One drive wheel of an indoor delivery robot rocks up and down on this piece, together with a castor ahead of it. Sizes count from the wheel shaft's centre, in the piece's middle plane, 49 mm inboard of the wheel. The fixed 15 mm shaft has level flats 12 mm apart and ends 15 mm inboard of that plane; an 8 mm steel cap with 6.6 mm holes 16 mm ahead and behind clamps it from below. The pivot pin lies 50 mm ahead and 36 mm up, between cheeks 32.3 mm apart, in two bushes of 14 mm with 1 mm flanges. A castor arm, 30 mm wide, has its top 24 mm up and 6.6 mm holes 34 and 74 mm ahead. The swing is 5° each way; a 20 mm buffer, 42 mm behind with its top 10 mm up, ends it as the wheel drops, and another under the castor arm as the wheel rises. Loads: 250 N at the wheel, 200 N at the castor, 10 N m from the motor. Mop water splashes it. 2,000 a year.

Cheeks 32.3 mm apart, less two bush flanges and 0.3 mm of end play, leave a body 30 mm wide. It is milled from 6061-T6: the outline and the 14 mm H7 bush seat from the side, the rest from below.

A lug 48 mm long hangs down to the shaft. Its seat is 15.1 mm wide and 11.8 mm deep, 0.2 mm less than the flats, so the cap presses on the shaft and not on the lug. The flats are 9 mm wide and held over 30 mm; 10 N m on them gives a peak pressure of 10,000 × 6 / (9² × 30) = 25 MPa, which the aluminium bears easily.

Ahead of the lug the underside is cut to a flat 24 mm up for the castor arm, with two M6 threads 15 mm deep. The lug's front face backs the arm's end. The tail's underside is 9 mm above the buffer: at 5° the tail has come down 9.0 mm over the buffer's far edge, 102 mm from the pivot.

CAD program (FreeCAD, mm):

```python
"""Wheel carrier. The rocker's body; x = 0 is its middle, y = 0 the shaft's centre with -y ahead, and z = 0 the floor, 70 mm below the shaft's centre. The lug takes the motor's shaft by its flats, and the castor arm butts against it."""

import FreeCAD as App
import Part
from FreeCAD import Vector

WHEEL_D = 140
AXLE_D = 15
AXLE_FLATS = 12
PIVOT_Y = -50
PIVOT_Z = 106
CARRIER_W, CARRIER_R, CARRIER_FRONT, CARRIER_TAIL, CARRIER_TOP, TAIL_Z = 30, 6, -84, 54, 120, 89
LUG_L = 48
CAP_SCREW_Y = 16
CAP_GAP = 0.2
ARM_T = 8
ARM_SCREW_Y = (-34, -74)
SLEEVE_L = 16
BUSH_D = 14
BUSH_LEAD = 1
FLOOR_Z = 70
SIDES = (-1, 1)


def block(x0, x1, y0, y1, z0, z1):
    """A box between its faces."""
    return Part.makeBox(x1 - x0, y1 - y0, z1 - z0, Vector(x0, y0, z0))


AXLE_Z = WHEEL_D / 2

LUG_Z = AXLE_Z - AXLE_FLATS / 2 + CAP_GAP
ARM_Z = FLOOR_Z + SLEEVE_L
ARM_TOP = ARM_Z + ARM_T
SEAT_W, SEAT_H, CARRIER_THREAD = AXLE_D + 0.1, AXLE_FLATS - CAP_GAP, 15


def lead_ins(part):
    edges = [e for e in part.Edges if isinstance(e.Curve, Part.Circle) and abs(e.Curve.Radius - BUSH_D / 2) < 1e-6]
    return part.makeChamfer(BUSH_LEAD, edges)


part = block(-CARRIER_W / 2, CARRIER_W / 2, CARRIER_FRONT, CARRIER_TAIL, LUG_Z, CARRIER_TOP)
top_corners = [e for e in part.Edges if abs(e.CenterOfMass.x) < 1e-6 and abs(e.CenterOfMass.z - CARRIER_TOP) < 1e-6]
part = part.makeFillet(CARRIER_R, top_corners)
part = part.cut(Part.makeCylinder(BUSH_D / 2, CARRIER_W, Vector(-CARRIER_W / 2, PIVOT_Y, PIVOT_Z), Vector(1, 0, 0)))  # H7
part = lead_ins(part)
part = part.cut(block(-CARRIER_W, CARRIER_W, CARRIER_FRONT, -LUG_L / 2, LUG_Z, ARM_TOP))
part = part.cut(block(-CARRIER_W, CARRIER_W, LUG_L / 2, CARRIER_TAIL, LUG_Z, TAIL_Z))
part = part.cut(block(-CARRIER_W / 2, CARRIER_W / 2, -SEAT_W / 2, SEAT_W / 2, LUG_Z, LUG_Z + SEAT_H))
for point in [Vector(0, s * CAP_SCREW_Y, LUG_Z) for s in SIDES] + [Vector(0, y, ARM_TOP) for y in ARM_SCREW_Y]:
    part = part.cut(Part.makeCylinder(3, CARRIER_THREAD, point))
    part = part.cut(Part.makeCylinder(2.5, CARRIER_THREAD + 3, point))

result = part.removeSplitter()
Part.show(result)
```
